- Half of the tube that leads air straight through a trumpet valve while its button is up. Two halves make the tube.
- It lies inside a hollow piston, 16.57 mm outside and 15.6 mm inside, and goes in through the piston's open end.
- Datum: the centre of one mouth on the piston's skin. The other mouth is 130° round and 7.5 mm further along.
- Each mouth has a 12.35 mm hole in the piston, drilled in the tube's own direction. The finished ends must be flush with the piston's skin.
- The adjoining air bore is 11.7 mm.
- A neighbouring passage is shaped to clear this one.
- Breath at 0.2 bar, condensate.
- 8,000 halves a year.

A straight tube between these mouths can't work. Its centreline would pass 8.285 x cos 65° = 3.5 mm from the piston's axis, and a 12.3 mm tube would then reach 9.65 mm out, through a shell whose bore has a radius of 7.8. So the tube has a knee, 1.5 mm from the axis. On the inside of the bend it reaches 1.5 + 6.15 / cos 13.4° = 7.82 mm. That is 0.02 mm past the shell's bore, but the two 12.35 mm holes run together there, 7.85 mm out, and clear it. The knee turns the air by only 27°.

I press the half from 0.4 mm C260 brass, parted in the plane of the bend. The track is symmetrical, so the same pressing turned over is the other half.

The two halves are brazed into a tube first, as balls would only spread loose ones. The later braze into the piston takes a filler that melts at a lower heat, so that the seams hold.

The tube has to slide in from the end, so it can't start at full length. Once it is in, balls are forced through. They draw its ends out into the holes and bring it to 12.3 mm outside, about 11.6 inside, with a 0.34 mm wall. It is then brazed, and the ends are ground together with the piston.

The part in FreeCAD (millimetres):

```python
"""First open liner half."""

from math import atan2, cos, degrees, radians, sin

import FreeCAD as App
import Part
from FreeCAD import Vector

x_upper, slide_span = 54, 20  # the loop ports of each valve
x_lower = x_upper + slide_span
x_link = 66.5
link_lean, tail_lean = 20, 30
ports = ((x_link, 180 - link_lean), (x_lower, tail_lean))
crook_sheet = 0.4
casing_d = 19.5
casing_bore = 16.6
piston_d = casing_bore - 0.03
piston_top = 27
piston_bottom = 87
liner_d, liner_wall = 12.3, 0.85 * crook_sheet  # as balled out
knee = 1.5  # how far the knee of the windway lies off the piston's axis


def around(x, angle, r):
    return Vector(r * cos(radians(angle)), r * sin(radians(angle)), x)


def windway():
    """The plane of the windway, with its knee at the origin and y outward, and its two mouths."""
    a, b = (around(*port, piston_d / 2) for port in ports)
    out = Vector(a.x + b.x, a.y + b.y, 0).normalize()
    origin = out * knee + Vector(0, 0, (a.z + b.z) / 2)
    rotation = App.Rotation(a - b, out, (a - b).cross(out), "XYZ")
    return App.Placement(origin, rotation), (a, b)


def liner_body(d):
    """The upper half of the track of a ball, in by one mouth, round the knee and out by the other."""
    plane, mouths = windway()
    mouth = plane.inverse().multVec(mouths[0])
    lean = degrees(atan2(mouth.y, mouth.x))

    # The two arms mirror each other and meet in a mitre on the inside of the knee
    quarter = Part.makeBox(4 * casing_d, 4 * casing_d, casing_d, Vector(0, -2 * casing_d, 0))
    arm = Part.makeCylinder(d / 2, 2 * casing_d, Vector(0, 0, 0), mouth).common(quarter)
    other_arm = arm.mirror(Vector(0, 0, 0), Vector(1, 0, 0))

    # The ball fills the gap between them on the outside
    ball = Part.makeSphere(d / 2, Vector(0, 0, 0), Vector(0, 0, 1), 0, 90, 2 * lean)
    ball.rotate(Vector(0, 0, 0), Vector(0, 0, 1), -90 - lean)

    return arm.multiFuse([other_arm, ball]).removeSplitter()


# The piston, seen from the plane of the windway, its seam turned away from the ports
piston = Part.makeCylinder(piston_d / 2, piston_bottom - piston_top)
piston.Placement = windway()[0].inverse() * App.Placement(
    Vector(0, 0, piston_top), App.Rotation(Vector(0, 0, 1), -90)
)

# A liner slides in at the shell's end. Balls then draw its ends out into the ports, where it is brazed and ground flush
result = liner_body(liner_d).cut(liner_body(liner_d - 2 * liner_wall)).common(piston)

Part.show(result)
```
